The front wheel of a rubber track turns on an axle that slides fore and aft to tension the track. Datum: the inner face of the hull wall, measured outward along the axle, in mm.

- Walls: 0 to 4.5 and 49.5 to 52.5. The axle slides in slots 8.4 wide; in the first 1.5 of the inner wall the slot is wider and doesn't bear.
- Wheel: 26 wide, from 14 to 40, on two ball bearings of 8 bore. A loose sleeve fills the gap on its outer side.
- Beyond each wall a sliding block, with a floor 5 thick and an 8.1 bore, stands 0.2 off the wall. The axle's ends carry these blocks, each kept on by an M5 button screw with 0.1 of play.
- The axle doesn't rotate.
- Load: up to 380 N at the wheel's middle, when the track jams.
- Damp floors, grit.
- 400 a year.

The jam load sits midway between walls 48 mm apart, centre to centre: 380 × 48 / 4 = 4.6 N m. On an 8 mm shaft that is about 91 MPa, so the bearings' own bore is a large enough diameter for the axle.

I turn it from 303 bar, which cuts well and stands damp. It is 63.1 mm long, so each end reaches 5.3 mm past its wall: the 0.2 mm gap, the 5 mm floor and 0.1 mm of play under the screw.

A 12 mm collar, 9.3 mm long, is left on the inner side. It sets the wheel's place and stops 0.2 mm short of the wall, so the axle can't walk inward. Both shafts are 7.99 mm, an easy fit in bearings and slots. The long one takes wheel and sleeve from one side.

Both ends are tapped M5, 12 mm deep. The drills stop well short of the wheel's middle, where the bending is greatest.

The part in FreeCAD (millimetres):

```python
"""Idler axle. z points outward from its inner end, which lies 5.3 mm inward of the hull wall's inner face."""

import FreeCAD as App
import Part
from FreeCAD import Vector

END_PLAY = 0.1
LEAD_IN = 0.4
SLEEVE_D = 12
PLATE = 3  # the outer wall, and the part of the inner wall that bears
CAMERA_THREAD = 6.35
CAMERA_PITCH = 1.27
SHEET = 1.5
POST_L = 45
IDLER_PLAY = 0.2
WHEEL_W = 26
AXLE_D = 7.99
IDLER_TAP = 12
SHOE_FLOOR = 5
PITCH = {3: 0.5, 4: 0.7, 5: 0.8, 6: 1, CAMERA_THREAD: CAMERA_PITCH, 12: 1.5}
Z = Vector(0, 0, 1)


def drill_depth(size, depth):
    """How deep the tap drill goes at full diameter, under a thread of that depth."""
    return depth + 3 * PITCH[size]


def tapped_hole(shape, size, depth, origin, way):
    """The shape with a blind thread from origin along way, with the tap drill's run-out."""
    core = size - PITCH[size]
    thread = Part.makeCylinder(size / 2, depth, origin, way)
    drill = Part.makeCylinder(core / 2, drill_depth(size, depth), origin, way)
    return shape.cut(thread).cut(drill)


def stepped(*steps):
    """A shaft from z = 0 up, from (diameter, length) steps, with a lead-in at both ends."""
    pieces, z = [], 0
    for diameter, length in steps:
        pieces.append(Part.makeCylinder(diameter / 2, length, Vector(0, 0, z)))
        z += length
    shaft = pieces[0].multiFuse(pieces[1:]).removeSplitter()
    rims = [
        e for e in shaft.Edges
        if isinstance(e.Curve, Part.Circle)
        and min(abs(e.CenterOfMass.z), abs(e.CenterOfMass.z - z)) < 1e-4
    ]
    return shaft.makeChamfer(LEAD_IN, rims)


IDLER_SLEEVE_L = (POST_L - WHEEL_W) / 2 - IDLER_PLAY
SHOE_REACH = IDLER_PLAY + SHOE_FLOOR + END_PLAY  # of the idler's axle beyond each wall
IDLER_TAIL = IDLER_PLAY + PLATE + SHEET + SHOE_REACH
IDLER_REACH = (POST_L + WHEEL_W) / 2 + PLATE + SHOE_REACH
bottom = (5, IDLER_TAP)
top = (5, IDLER_TAP)

length = IDLER_TAIL + IDLER_SLEEVE_L + IDLER_REACH
part = stepped((AXLE_D, IDLER_TAIL), (SLEEVE_D, IDLER_SLEEVE_L), (AXLE_D, IDLER_REACH))
part = tapped_hole(part, *bottom, Vector(0, 0, 0), Z)
part = tapped_hole(part, *top, Vector(0, 0, length), -Z)

result = part
Part.show(result)
```
